Inside a quadcopter's fuselage the battery slides in from the tail, under the flight electronics. One part has to roof the battery and carry the electronics. Datum: fuselage centre, at the seam between its shells; y runs aft.

- Bosses: four, tops at z = -4.5 mm, at x and y = ±22.3 mm, with 1.35 mm screw pilots.
- Battery: 34 mm wide, y = -21.4 to 45.6 mm, top at z = -5.5 mm; it may swell slightly.
- A 0.9 mm bulkhead in front of it, rear face at y = -25.8 mm and top at z = -5.5 mm, needs backing.
- Circuit board: 36 x 48 mm, underside at z = 1.85 mm, holes at x = ±14.5 and y = ±20.5 mm for 1.7 mm screws.
- Mated power plugs, 10.2 mm wide, 5.2 mm high and 20.1 mm long, lie above the battery from y = 23 mm aft, all but 1 mm of them behind the board. They must stay in place, yet pull out toward the tail; two leads leave forward, 5 mm apart, and two aft.
- Keep it light; 100,000 a year.

The board weighs a few grams, so stiffness comes from shape: a 1 mm ABS roof with a skirt 4 mm deep along its sides and front. The roof's underside is level with the bosses, which leaves 1 mm above the battery for swelling. In front, the skirt hangs down before the bulkhead, 0.2 mm from it, and backs its top when the battery is thrown forward.

Four rounded ears reach out to the bosses. Four posts raise the board to its height, each with a pilot 5.2 mm deep.

The plugs lie loose in a trough with cheeks 3 mm high. The cheeks spread by 8 degrees each toward the tail, so the plugs slide out with the battery and find their way back. A stop only 2.4 mm wide closes the front end, between the two leads.

A window of 24 x 38 mm in the roof saves about 1 g. The main forms draw up or down, so the mould needs no slides.

CAD program (build123d, mm):

```python
"""Battery cradle. Its front lip backs the top of the bulkhead. The mated power plugs lie loose in the trough on its roof."""

import math
from build123d import *

ARM_ANGLES = {"front left": -135, "front right": -45, "rear right": 45, "rear left": 135}
WALL = 0.9
COVER_WALL = 1
DRAFT, FINE_DRAFT = 1, 0.7  # degrees, on walls, pockets and bosses, and on ribs and seats
PLAY = 0.1  # a side, between pieces that locate each other
LEAD_IN = 0.3
PILOT_D = 1.35
CLEAR_D = 1.9
BOSS_D = 3.6
PILOT_DEPTH = 5.2
BAY_FRONT = -25.8
BAY_HALF = 17.4
ROOF_Z, ROOF_END, CRADLE_HALF, CRADLE_FOOT, CRADLE_SCREW_AT, CRADLE_WINDOW = -4.5, 38, 18.4, -8.5, 31.5, (24, 38)
POWER_SOCKET = (10.2, 13.7, 5.2)
POWER_SOCKET_Y = 23
POWER_PITCH = 5
TROUGH_H = 3
TROUGH_PLAY = 0.5
BOARD_Z = 1.85
BOARD_HOLES = (29, 41)
POWER_WIRE = 1.3
UP = (Align.CENTER, Align.CENTER, Align.MIN)


def slope(degrees):
    return math.tan(math.radians(degrees))


def prism(outline, z0, z1, draft=DRAFT):
    """The flat outline raised or sunk from z0 to z1, narrowing by the draft."""
    with BuildPart() as part:
        with BuildSketch(Plane.XY.offset(z0)):
            add(outline)
        extrude(amount=z1 - z0, taper=draft)
    return part.part


def post(d, z0, z1, draft=DRAFT):
    """A round post that is d across at z1 and widens by the draft toward its foot at z0."""
    return turned([(0, z0), (d / 2 + abs(z1 - z0) * slope(draft), z0), (d / 2, z1), (0, z1)])


def bore(d, z0, z1, draft=0, lead=LEAD_IN):
    """The room of a hole with its chamfered mouth at z0 and its end, d across, at z1."""
    way, mouth = math.copysign(1, z1 - z0), d / 2 + abs(z1 - z0) * slope(draft)
    return turned([(0, z0), (mouth + lead, z0), (mouth, z0 + way * lead), (d / 2, z1), (0, z1)])


def turned(profile):
    """The outline (radius, z) revolved about Z."""
    with BuildPart() as part:
        with BuildSketch(Plane.XZ):
            Polygon(*profile, align=None)
        revolve(axis=Axis.Z)
    return part.part


ARMS = {name: Rot(0, 0, angle) for name, angle in ARM_ANGLES.items()}


def slot(length, width, z0, z1, draft=0):
    with BuildSketch() as outline:
        SlotOverall(length, width)
    return prism(outline.sketch, z0, z1, draft)


def pad(size_x, size_y, z0, z1, draft=DRAFT, corner=0):
    with BuildSketch() as outline:
        RectangleRounded(size_x, size_y, corner) if corner else Rectangle(size_x, size_y)
    return prism(outline.sketch, z0, z1, draft)


front, top = BAY_FRONT - WALL - 2 * PLAY, ROOF_Z + COVER_WALL
with BuildPart() as cradle:
    with BuildSketch(Plane.XY.offset(ROOF_Z)) as roof:
        with Locations((0, ROOF_END)):
            Rectangle(2 * CRADLE_HALF, ROOF_END - front + CRADLE_HALF - BAY_HALF, align=(Align.CENTER, Align.MAX))
    extrude(amount=COVER_WALL)
    extrude(roof.sketch, amount=CRADLE_FOOT - ROOF_Z, taper=FINE_DRAFT)
    with Locations((0, (front + ROOF_END + 4) / 2)):
        add(pad(2 * BAY_HALF, ROOF_END + 4 - front, ROOF_Z, CRADLE_FOOT, -FINE_DRAFT), mode=Mode.SUBTRACT)
    with Locations(*[arm * Pos(CRADLE_SCREW_AT - 3, 0) for arm in ARMS.values()]):
        add(slot(12, 6, ROOF_Z, top))
    with GridLocations(*BOARD_HOLES, 2, 2):
        add(post(BOSS_D, top, BOARD_Z))
        add(bore(PILOT_D, BOARD_Z, BOARD_Z - PILOT_DEPTH), mode=Mode.SUBTRACT)
    for side in (1, -1):  # the trough's cheeks open toward the tail
        with Locations(Location((side * (POWER_SOCKET[0] / 2 + TROUGH_PLAY + COVER_WALL / 2), POWER_SOCKET_Y + 1, top), -side * 8)):
            Box(COVER_WALL, POWER_SOCKET[1] - 1, TROUGH_H, align=(Align.CENTER, Align.MIN, Align.MIN))
    with Locations((0, POWER_SOCKET_Y - TROUGH_PLAY - COVER_WALL / 2, top)):
        Box(POWER_PITCH - 2 * POWER_WIRE, COVER_WALL, TROUGH_H, align=UP)  # its end, between the leads
    add(pad(*CRADLE_WINDOW, ROOF_Z, top, 0, 3), mode=Mode.SUBTRACT)
    with Locations(*[arm * Pos(CRADLE_SCREW_AT, 0, ROOF_Z) for arm in ARMS.values()]):
        Cylinder(CLEAR_D / 2, COVER_WALL, align=UP, mode=Mode.SUBTRACT)

result = cradle.part
```
